One of two blades on a quadcopter rotor that turns anticlockwise, seen from above. The blade hangs loose on a pin, is pulled straight by its own spin, and folds back by hand. Datum: pin axis, and the middle of the blade's eye; mm.
- Pin: 2.0, standing 6 from the rotor's axis, between two flat faces 3.7 apart.
- The arm's hinge axis is 72 from the rotor's axis; stay 8 clear of it.
- The arm's top is 7.4 below the eye's middle, and a round cap of radius 8 about the rotor's axis is 5.8 below. The blade must not touch them, even sagging at rest.
- Lift per blade: 0.135 N at 5,500 rpm, 0.18 N at 6,400; top speed 7,000.
- It will strike furniture and fingers.
- 0 to 40 °C.
- 200,000 a year.

Strikes are certain, so I choose polypropylene, which bends where a stiffer plastic would snap, and is light. It must be an impact copolymer, as the plain homopolymer turns brittle near 0 °C. It is moulded from a gate at the eye, so that the melt runs along the blade.

The tip is 55 mm from the pin, 61 mm from the rotor's axis, and 11 mm clear of the hinge. The blade is widest, about 15 mm, near its root and narrows to 7 mm. Near the root it moves more slowly through much the same downwash, so it needs a steeper angle: 20° at 21 mm from the pin, falling to about 14° at the tip. Thickness falls from 1.1 to 0.8 mm, which keeps the outer end light.

Cut square, the blade's edges would be about 0.7 mm thick, and their sharp corners would meet a finger at up to 45 m/s. So the upper and lower corners are rounded to 0.25 mm, from the eye round the tip and back. The edge is only about 0.65 mm thick at its thinnest: 0.3 mm would leave some 0.02 mm of flat there for the mould to part on, and 0.25 mm leaves about 0.1 mm. A finger still takes the blow, but not on a sharp corner.

The eye is 6.4 mm across and 3.3 mm thick, with a 2.2 mm bore, so it swings freely. About 0.6 g of blade pulls with 8 N at full speed. Over the 14 mm² beside the bore that is 0.6 MPa.

The part in CadQuery (millimetres):

```python
"""Blade CCW."""

import math
import cadquery as cq

PIN_D = 2.0
BLADE_EYE_D = 6.4
BLADE_EYE_H = 3.3
BLADE_ROOT_L = 7.5
BLADE_EDGE_R = 0.25  # for fingers; leaves a narrow flat where the mould parts
BLADE_PLAN = [(0, -2.6), (12, -8.3, 5), (55, -3.1, 2), (55, 4, 2), (10, 6.9, 8), (0, 2.6)]
BLADE_ROWS = [(-1, 0, 0, 8, 0, 0, 1.7), (5, 0, -0.1, 9, 9, 0.2, 1.5), (12, -0.6, -0.9, 9.5, 19, 0.8, 1.1), (21, -0.5, -1.4, 8.6, 20, 0.8, 1.0),
              (32, -0.2, -1.9, 7.4, 18, 0.7, 0.9), (44, 0.2, -2.5, 6.2, 16, 0.55, 0.85), (50, 0.3, -2.6, 5.6, 15, 0.5, 0.8), (57, 0.5, -2.7, 5, 14, 0.4, 0.8)]


def stack(plan, bottom, top):
    """An outline with its corner radii, extruded from bottom to top."""
    body = cq.Workplane("XY", origin=(0, 0, bottom)).polyline([p[:2] for p in plan]).close().extrude(top - bottom)
    for x, y, r in [p for p in plan if len(p) > 2]:
        body = body.edges(cq.selectors.NearestToPointSelector((x, y, (bottom + top) / 2))).fillet(r)
    return body


def blade_arc(row, side):
    """Three points across the blade: on its upper face (1), its lower face (-1) or between them (0)."""
    x, y, z, half, pitch, camber, t = row
    rise = half * math.tan(math.radians(pitch))
    return [
        cq.Vector(x, y - half, z - rise - camber / 2 + side * 0.25),
        cq.Vector(x, y, z + camber / 2 + side * t / 2),
        cq.Vector(x, y + half, z + rise - camber / 2 + side * 0.25),
    ]


def blade_section(row):
    over, under = blade_arc(row, 1), blade_arc(row, -1)[::-1]
    return cq.Wire.assembleEdges([
        cq.Edge.makeSpline(over),
        cq.Edge.makeLine(over[-1], under[0]),
        cq.Edge.makeSpline(under),
        cq.Edge.makeLine(under[-1], over[0]),
    ])


def make_blade_ccw():
    r = BLADE_EYE_D / 2
    blade = cq.Workplane(obj=cq.Solid.makeLoft([blade_section(row) for row in BLADE_ROWS]))
    blade = blade.intersect(stack(BLADE_PLAN, -8, 8))
    # the rims of the upper and lower faces, without the short upright edges and the root's end, which lies inside the eye
    blade = blade.edges().filter(lambda e: e.Length() > 2 and e.Center().x > 1).fillet(BLADE_EDGE_R)
    eye = cq.Workplane("XY").cylinder(BLADE_EYE_H, r)
    root = (
        cq.Workplane("XY", origin=(0, 0, -1.2))
        .center((BLADE_ROOT_L - 2.3) / 2, 0)
        .slot2D(BLADE_ROOT_L - 2.3 + 4.6, 4.6)
        .extrude(2.5)
    )
    pin_hole = cq.Workplane("XY").cylinder(2 * BLADE_EYE_H, PIN_D / 2 + 0.1)
    return blade.union(eye).union(root).cut(pin_hole)


result = make_blade_ccw()
```
